- Fixed part of a drone's tailplane between the centre fuselage and the right one; carries an elevator and its servo.
- Datum: axis of a 12 mm carbon tube, on the aircraft's centreline. A 5 mm tube runs 27 mm ahead of it and 0.3 mm higher. Both pass right through.
- Left end: tail cone, 27 mm half width at 32 mm ahead, 5 mm at 63 mm behind, where it ends; behind it the left panel comes up to the centreline.
- Right end: cone centred 325 mm out, 24 mm half width at 32 mm ahead; behind it a fin about 22 mm thick.
- Elevator: hinge line 86 mm behind and 1 mm below the datum, on a 3 mm rod in bushes of 4.5 mm; travel 30° up, 20° down.
- Servo 30 × 10 × 35 mm on a 56 × 55 mm hatch in the underside, 164 to 220 mm out and 14 to 69 mm behind the datum.
- Its lead enters at the left, with a plug that needs 16 × 8 mm of room.
- Air load 20 N. 12 a year.

The two tubes carry the bending, so this piece has to hold the aerofoil's shape and pass 20 N to them. I choose PA12, sintered standing on end: ribs, hinge lugs and servo bay come in one piece without a mould.

The section is 20 mm thick at most, under a 1.2 mm skin. Two ribs and thicker end walls hold the tubes. The ribs are slotted behind the main tube, which lightens them and lets the lead through. Slots about 9 mm high in the ends pass the plug. The slot in the first rib, 110 mm out, must pass it too, as the plug needs 8 mm on its way to the servo. That slot's rear end therefore lies 58 mm behind the datum, which makes it 9 mm high; at 70 mm, where the section is thinner, it would be only 7.1 mm high and stop the plug.

Seen from above, both ends follow the neighbouring bodies with a 0.15 mm gap. Under the centre cone, which rounds away, the gap opens to 4 mm and more.

The rear is a hollow arc, 0.6 mm clear of the elevator's round nose. Three lugs, 22, 150 and 292 mm out, hold the rod's bushes; the outer two lie near the elevator's ends.

The hatch sits in a recess on a 1.5 mm ledge, with four screw bosses at the corners. Two more small screw bosses lie in the top skin.

The model, in build123d:

```python
"""Inner tailplane right. X points right, Y forward and Z up; the 12 mm tube's axis, the brief's datum, lies at Y -932, Z -6.5."""

import math
from bisect import bisect
from collections import namedtuple
from functools import cache
from build123d import *

TRACK = 650
SKIN = 1.2
BOND = 0.15
Hull = namedtuple("Hull", "rows full_top full_bottom nose blunt")
OUTER = Hull(((-1000, 5, 12, 32), (-950, 16, 21, 40), (-900, 24, 27, 46), (-780, 29, 34, 57), (-600, 35, 44, 69), (-430, 40, 52, 79),
              (-150, 40, 52, 89), (130, 40, 52, 92), (270, 38, 47, 89), (450, 32, 39, 78), (600, 24, 33, 63), (682, 17, 28, 52)), 2.8, 2.9, 24, 0.2)
CENTRE = Hull(((-995, 5, 11, 11), (-900, 27, 31, 36), (-700, 46, 53, 76), (-400, 60, 72, 110), (-100, 63, 78, 122), (220, 63, 73, 120),
               (450, 52, 58, 108), (580, 40, 47, 92), (668, 28, 38, 66)), 3.2, 3.3, 45, 0.2)
TAIL_HEADS = (45, (-970, -995))
PILOT_22 = 1.7
Foil = namedtuple("Foil", "x le le_z te te_z thick camber hinge")
TAILPLANE = (Foil(0, -890, -6, -1060, -8, 20, 0, -1018), Foil(518, -890, -6, -1060, -8, 19, 0, -1018))  # 3 degrees less incidence than the wing
FIN = (Foil(-48, -831, 0, -1129, 0, 22, 0, -1062), Foil(217, -938, 0, -1103, 0, 21, 0, -1062))
EDGE, HINGE_GAP, COVE_LIP, RIB_T = 1.2, 0.6, 0.72, 1.6
TAIL_RIBS = (110, 250, 425)
ELEVATOR_LUGS = (22, 150, 292)
ELEVATOR_HORN_X = 210
LUG_D = 7
LUG_W = 6
HINGE_BUSH = (4.5, 3.05)
TAIL_SPARS = (((-932, -6.5), 12), ((-905, -6.2), 5))
WING_REACH = 52
HATCH_T = 1.5
HATCH_DEPTH = 6.7
WING_HATCH = (-46, 10, -35, 20)
ALONG_X = Rot(0, 90, 0)


def block(x0, x1, y0, y1, z0, z1, at=Location()):
    corner = (min(x0, x1), min(y0, y1), min(z0, z1))
    return at * Solid.make_box(abs(x1 - x0), abs(y1 - y0), abs(z1 - z0), Plane(corner))


def barrel(d, z0, z1, at=Location()):
    return at * Solid.make_cylinder(d / 2, abs(z1 - z0), Plane((0, 0, min(z0, z1))))


def across(d, y, z, x0=-100, x1=100):
    """A cylinder along the span."""
    return barrel(d, x0, x1, Pos(0, y, z) * ALONG_X)


def blend(rows, at):
    """The sizes at one station, on curves through the rows that never overshoot them."""
    k = min(max(bisect([r[0] for r in rows], at) - 1, 0), len(rows) - 2)
    rates = [[(q - p) / (b[0] - a[0]) for p, q in zip(a[1:], b[1:])] for a, b in zip(rows, rows[1:])]
    slopes = [rates[0], *([2 * p * q / (p + q) if p * q > 0 else 0 for p, q in zip(a, b)] for a, b in zip(rates, rates[1:])), rates[-1]]
    h = rows[k + 1][0] - rows[k][0]
    t = (at - rows[k][0]) / h
    return [(1 + 2 * t) * (1 - t) ** 2 * a + t * (1 - t) ** 2 * h * p + t * t * (3 - 2 * t) * b + t * t * (t - 1) * h * q
            for a, b, p, q in zip(rows[k][1:], rows[k + 1][1:], slopes[k], slopes[k + 1])]


def hull_sizes(hull, y, inset=0.0):
    """Half width, height and depth at y, that far inside the paint."""
    sizes, ahead = blend(hull.rows, y), blend(hull.rows, y + 1)
    w, top, bottom = (s - inset * math.hypot(1, a - s) for s, a in zip(sizes, ahead))
    u = max(y - hull.rows[-1][0] + hull.nose, 0) / (hull.nose - inset)
    shrink = math.sqrt(max(1 - u * u * (1 - hull.blunt ** 2), 0))
    return w * shrink, top * shrink ** 0.6, bottom * shrink ** 0.6


def skin_bosses(seats):
    """A spot-faced boss behind each small screw in a skin."""
    add([barrel(5.5, -7.5, 0, seat) for seat in seats])
    add([cut for seat in seats for cut in (barrel(5, 0, 3, seat), barrel(PILOT_22, -8, 0, seat))], mode=Mode.SUBTRACT)


def foil_at(foils, x):
    a, b = foils
    return Foil(*(p + (q - p) * (x - a.x) / (b.x - a.x) for p, q in zip(a, b)))


def mean_z(s, y):
    f = (s.le - y) / (s.le - s.te)
    return s.le_z + (s.te_z - s.le_z) * f + 4 * s.camber * f * (1 - f)


def half_thick(s, y):
    """The NACA four-digit thickness, with a trailing edge that can be made."""
    f = max((s.le - y) / (s.le - s.te), 0)
    return 5 * s.thick * (0.2969 * math.sqrt(f) - 0.126 * f - 0.3516 * f ** 2 + 0.2843 * f ** 3 - 0.1036 * f ** 4) + EDGE / 2 * f


def skin_point(s, y, side, inset=0.0):
    if y >= s.le:
        return Vector(s.x, s.le - inset, s.le_z)
    here, behind = (Vector(s.x, v, mean_z(s, v) + side * half_thick(s, v)) for v in (y, y - 0.01))
    along = (here - behind).normalized()
    return here + Vector(0, along.Z, -along.Y) * (side * inset)


def room_end(s, inset):
    """How far aft the hollow inside reaches."""
    return next(s.te + k / 2 for k in range(400) if half_thick(s, s.te + k / 2) > inset + 0.9)


def foil_section(s, inset=0.0, cove=False):
    """A whole section, or the part ahead of a control surface; with inset, the room inside it."""
    r = half_thick(s, s.hinge)
    if cove:
        end = s.hinge + (r + HINGE_GAP + inset if inset else COVE_LIP * r)
    else:
        end = room_end(s, inset) if inset else s.te
    ys = [s.le - (s.le - end) * (k / 12) ** 2 for k in range(13)]
    points = [skin_point(s, y, 1, inset) for y in ys[:0:-1]] + [skin_point(s, y, -1, inset) for y in ys]
    edges, back = [Edge.make_spline(points, parameters=list(range(25)))], [points[-1], points[0]]
    if cove and not inset:
        hinge, radius = Vector(s.x, s.hinge, mean_z(s, s.hinge)), r + HINGE_GAP
        low, high = (hinge + Vector(0, COVE_LIP * r, side * math.sqrt(radius ** 2 - (COVE_LIP * r) ** 2)) for side in (-1, 1))
        return Wire([*edges, Edge.make_line(back[0], low), Edge.make_three_point_arc(low, hinge + Vector(0, radius, 0), high), Edge.make_line(high, back[1])])
    return Wire([*edges, Edge.make_line(*back)])


def foil_body(foils, x0, x1, inset=0.0, cove=False):
    return Solid.make_loft([foil_section(foil_at(foils, x), inset, cove) for x in (x0, x1)], ruled=True)


def lightening(s, y0, y1, x0, x1, rim=3.5):
    """A slot through a rib, along the mean line from y0 to y1."""
    r = min(half_thick(s, y0), half_thick(s, y1)) - rim
    a, b = (Vector(x0, y, mean_z(s, y)) for y in (y0, y1))
    along = (b - a).normalized() * r
    up = Vector(0, -along.Z, along.Y)
    a, b = a + along, b - along
    rim_edges = [Edge.make_line(a + up, b + up), Edge.make_three_point_arc(b + up, b + along, b - up),
                 Edge.make_line(b - up, a - up), Edge.make_three_point_arc(a - up, a - along, a + up)]
    return Solid.extrude(Face(Wire(rim_edges)), Vector(x1 - x0, 0, 0))


def rib(foils, x, slots):
    """A rib's blank, to be taken out of the room."""
    s = foil_at(foils, x)
    blank = block(x - RIB_T / 2, x + RIB_T / 2, s.te - 5, s.le + 5, -40, 40)
    return blank.cut(*(lightening(s, y0, y1, x - 5, x + 5) for y0, y1 in slots(s)))


def hinge_frame(foils, x):
    """On the hinge line at x: X along it, Y forward, Z up."""
    here, there = (Vector(s.x, s.hinge, mean_z(s, s.hinge)) for s in (foil_at(foils, x), foil_at(foils, x + 100)))
    along = (there - here).normalized()
    return Location(Plane(here, x_dir=along, z_dir=along.cross(Vector(0, 1, 0))))


def servo_seat(foils, x, reach, hatch):
    """The servo's axis in the hinge's frame, and the tilt that lays its hatch in the underside."""
    s = foil_at(foils, x)
    under = lambda y: skin_point(s, s.hinge + reach + y, -1).Z - mean_z(s, s.hinge)
    back, front = 0.75 * hatch[2], 0.75 * hatch[3]
    slope = (under(front) - under(back)) / (front - back)
    return (reach, under(back) - slope * back + HATCH_DEPTH), math.degrees(math.atan(slope))


def hatch_frame(foils, x, reach, hatch):
    (y, z), tilt = servo_seat(foils, x, reach, hatch)
    return hinge_frame(foils, x) * Pos(0, y, z) * Rot(tilt, 0, 0)


def hatch_screws(hatch, hand=1):
    return [(hand * x, y) for x in (hatch[0] + 3.5, hatch[1] - 3.5) for y in (hatch[2] + 3.5, hatch[3] - 3.5)]


def hatch_bay(at, hatch, hand=1):
    """The frame and bosses under a servo hatch, and the recess, opening and pilot holes in them."""
    x0, x1, y0, y1 = hand * hatch[0], hand * hatch[1], hatch[2], hatch[3]
    ledge, spots = HATCH_T - HATCH_DEPTH, [at * Pos(x, y) for x, y in hatch_screws(hatch, hand)]
    grown = lambda by, z0, z1: block(x0 - hand * by, x1 + hand * by, y0 - by, y1 + by, z0, z1, at)
    frame = grown(2, -12, ledge + 1.5).fuse(*(barrel(5.6, -12, ledge + 6, spot) for spot in spots))
    opening = grown(-2.5, ledge - 1, ledge + 2).cut(*(barrel(6, -12, 5, spot) for spot in spots))
    return frame, [grown(0.25, -15, ledge), opening, *(barrel(PILOT_22, ledge - 1, ledge + 7, spot) for spot in spots)]


def hinge_lugs(foils, stations):
    """Lugs in a cove, bored for the hinge rod's bushes."""
    frames = [hinge_frame(foils, x) for x in stations]
    add([block(-LUG_W / 2, LUG_W / 2, 0, half_thick(foil_at(foils, x), foil_at(foils, x).hinge) + HINGE_GAP + 0.6, -LUG_D / 2, LUG_D / 2, at) for x, at in zip(stations, frames)])
    add([barrel(LUG_D, -LUG_W / 2, LUG_W / 2, at * ALONG_X) for at in frames])
    add([barrel(HINGE_BUSH[0] + BOND, -LUG_W, LUG_W, at * ALONG_X) for at in frames], mode=Mode.SUBTRACT)


def tail_spar_holes(x0=-600, x1=600):
    return [across(d + BOND, y, z, x0, x1) for (y, z), d in TAIL_SPARS]


def tail_root(hull, x, way, gap):
    """The plan of a tail cone and its fin, at x, against which a tailplane panel ends."""
    def width(y):
        fin = half_thick(foil_at(FIN, -5), max(y, -1040)) if hull is OUTER else 0
        return max(hull_sizes(hull, max(y, hull.rows[0][0]))[0] * (hull is OUTER or y >= hull.rows[0][0] - 1), fin) + gap
    ys = [-880 - 5 * k for k in range(24)] + [-1000, -1010, -1025, -1040, -1070]
    plan = [(x + way * width(y), y, -40) for y in ys] + [(x - way * 50, y, -40) for y in (ys[-1], ys[0])]
    return Solid.extrude(Face(Wire.make_polygon(plan)), Vector(0, 0, 80))


def tail_ribs(x0, x1):
    """Their slots end where the section is still thick enough to pass the servo lead's plug, 8 high."""
    return [rib(TAILPLANE, x, lambda s: [(s.hinge + 28, -945)]) for x in TAIL_RIBS if x0 < x < x1]


def tail_cable_slot(x0, x1):
    return lightening(TAILPLANE[0], -990, -948, x0, x1)


def tail_seats(way):
    """On the tailplane's top, inboard (-1) or outboard (1) of the right fin."""
    s = foil_at(TAILPLANE, TRACK / 2 + way * TAIL_HEADS[0])
    return [Pos(skin_point(s, y, 1)) * Pos(0, 0, 0.3) for y in TAIL_HEADS[1]]


@cache
def make_inner_tailplane():
    x = TRACK / 2
    frame, hatch_cuts = hatch_bay(hatch_frame(TAILPLANE, ELEVATOR_HORN_X, WING_REACH, WING_HATCH), WING_HATCH)
    ends = lambda gap: [tail_root(CENTRE, 0, 1, gap), tail_root(OUTER, x, -1, gap)]
    with BuildPart() as panel:
        add(foil_body(TAILPLANE, -1, x, cove=True).cut(*ends(0.15)))
        add(foil_body(TAILPLANE, -2, x + 1, SKIN, True).cut(*ends(0.15 + 2.5), frame, *tail_ribs(0, x)), mode=Mode.SUBTRACT)
        hinge_lugs(TAILPLANE, ELEVATOR_LUGS)
        skin_bosses(tail_seats(-1))
        add([*hatch_cuts, *tail_spar_holes(), tail_cable_slot(0, 40), tail_cable_slot(x - 40, x)], mode=Mode.SUBTRACT)
    return panel.part


result = make_inner_tailplane()
```
